When the contacts open, the arc's moving end must jump from the contact arm to a fixed rail and run along it under the arc chute. That rail is your part. It carries arc current only, in faults up to 6 kA.

Distances run forwards from the bimetal's front face, heights from the case's back.

- **Bimetal foot:** 7 mm wide, lower end 2.5 high. The joint may cover the lowest 5.5 mm.
- **Magnet sleeve:** 8.4 mm diameter, lying across the pole, centre at 10.4 and 13 high. Pass over it.
- **Open contact arm:** its rounded toe ends at 12.8, 22.9 high. Come within 2 mm without touching.
- **Braids:** they hang behind the toe, down to about 23 high. A touch would bypass the bimetal.
- **Chute:** from 29.4 to 45.4, lowest plate 8.8 high, side cheeks 8.0 high.
- **Case:** floor 6.8 high under the chute, end stop at 47, side shields 7.6 mm apart. From 45.6 on, a rib with its underside 7.9 high keeps the rail's end down.

Quantity: 1,000,000 a year.

The current lasts only as long as the arc, so resistance matters less here than surviving the arc's foot. Steel melts at about 1500 °C against copper's 1085 °C, and is cheaper. I use DC01 strip, 7 x 1 mm, sheared, formed with 1 mm inside bends and nickel plated.

It is brazed to the bimetal's foot, matches its width and leaves 0.3 mm to each shield. From the foot the strip leans forwards, away from the bimetal, and climbs over the magnet sleeve with about 0.9 mm of air.

Its hump peaks at 21.3 mm. That is 1.7 mm from the open arm's toe, a short jump for the arc, and still below the braids. From there one straight slope leads down to the chute.

The last stretch lies flat on the case floor, with its top 7.8 mm high. That leaves 1 mm to the lowest plate, one more gap for the arc, and 0.2 mm under the cheeks. It ends 0.3 mm before the stop, under the case's rib with 0.1 mm to spare.

The model, in CadQuery:

```python
"""Arc runner, in millimetres: y runs forwards, z up from the case's back.

RUNNER gives (y, z), where y is the distance from the bimetal's front face less 21.4.
The solid's origin is the start of the centre line, 0.5 in front of that face and 2.5 high.
"""

import cadquery as cq

RUNNER = [(-20.9, 2.5), (-20.9, 8.5), (-15, 17), (-8.7, 21.3), (2, 7.3), (25.3, 7.3)]  # low under the braids, whose touch would bypass the bimetal
RUNNER_W = 7
RUNNER_T = 1


def strip(path, thickness, width, radius):
    """Bent strip along a centre line, which starts at the origin."""
    points = [cq.Vector(0, y - path[0][0], z - path[0][1]) for y, z in path]
    centre = cq.Wire.makePolygon(points).fillet(radius + thickness / 2)
    section = cq.Plane(origin=(0, 0, 0), xDir=(1, 0, 0), normal=points[1])
    return cq.Workplane(section).rect(width, thickness).sweep(centre)


result = strip(RUNNER, RUNNER_T, RUNNER_W, RUNNER_T)
```
